This ring is the side wall of a motion platform's round base. It carries the lid, on which six legs push and pull.

- Datum: centre of its lower end, z up, y to the rear.
- Below: a plate with a Ø267.4 recess, 2 mm deep; six M3 screws come up on a 129.5 mm radius, at 0°, 60° and so on, and reach 5 mm in.
- Above: a lid of Ø255.6 × 8 mm whose top lies flush at z 51. Six M3 screws enter it from below on a 122 mm radius at the same angles.
- Rear: a separate connector panel, 99.6 mm wide, from z 0 to 36.8, which comes away downward with the plate.
- Load: up to 120 N from any leg, either way, through the lid.
- Indoors, always in view.
- Printers in the shop stop at 240 mm. 20 a year.

A ring this wide won't fit the printers, so I turn it from thick-walled ABS tube and do the holes and the rear gap on the mill. One revolved section gives every face that must be concentric.

The wall is 8 mm thick at the foot. A Ø4 hole for a threaded insert, on the 129.5 mm radius, then has 2 mm of plastic on either side. The holes are 6.5 mm deep.

At the top a Ø256 seat, 8 mm deep, takes the lid flush with 0.2 mm of play a side. Under it a ledge 5 mm thick reaches in to Ø236. It carries the lid's push and gives the six lid screws a face to clamp against.

The outside steps from Ø267 at the foot to Ø270 through a 45° slope. The rear gap is 100 mm wide and ends at z 37, so the ring stays closed above the panel.

The part in CadQuery (millimetres):

```python
"""Drum. Here z = 0 is the table under the base, 11 mm below the ring's lower end."""

import cadquery as cq

BASE_D, BASE_H = 270, 62
WAIST_D, WAIST_TOP = 267, 26
PLATE_T = 12
PLATE_Z = 1
PLATE_RECESS = 2
DRUM_Z = PLATE_Z + PLATE_T - PLATE_RECESS
DRUM_BORE, LEDGE_BORE, LEDGE_T = 251, 236, 5
LID_D, LID_T = 256, 8
LID_Z = BASE_H - LID_T
EDGE = 1  # chamfer on the outer top edge
DRUM_SCREW_R, LID_SCREW_R = 129.5, 122
PANEL_W = 100
PANEL_TOP = 48
BREAK = 0.4
M3_CLEAR = 3.4
INSERT_M3 = (4, 5, 6.5)


def drum_section():
    """Radius and height, round the drum's wall."""
    top, waist, bore, ledge, seat = BASE_D / 2, WAIST_D / 2, DRUM_BORE / 2, LEDGE_BORE / 2, LID_D / 2
    return [(bore, DRUM_Z), (waist - BREAK, DRUM_Z), (waist, DRUM_Z + BREAK), (waist, WAIST_TOP - (top - waist)), (top, WAIST_TOP), (top, BASE_H - EDGE),
            (top - EDGE, BASE_H), (seat + BREAK, BASE_H), (seat, BASE_H - BREAK), (seat, LID_Z), (ledge, LID_Z), (ledge, LID_Z - LEDGE_T), (bore, LID_Z - LEDGE_T)]


# turned from tube, being wider than the printer
drum = cq.Workplane("XZ").polyline(drum_section()).close().revolve(360, (0, 0, 0), (0, 1, 0))

# gap for the rear panel
panel_gap = (
    cq.Workplane("XY", origin=(0, BASE_D / 2, PANEL_TOP - BASE_H))
    .box(PANEL_W, 60, BASE_H, centered=(True, True, False))
)

lid_holes = (
    cq.Workplane("XY", origin=(0, 0, LID_Z - LEDGE_T))
    .polarArray(LID_SCREW_R, 0, 360, 6)
    .circle(M3_CLEAR / 2)
    .extrude(LEDGE_T)
)

insert_holes = (
    cq.Workplane("XY", origin=(0, 0, DRUM_Z))
    .polarArray(DRUM_SCREW_R, 0, 360, 6)
    .circle(INSERT_M3[0] / 2)
    .extrude(INSERT_M3[2])
)

result = drum.cut(panel_gap).cut(lid_holes).cut(insert_holes)
```
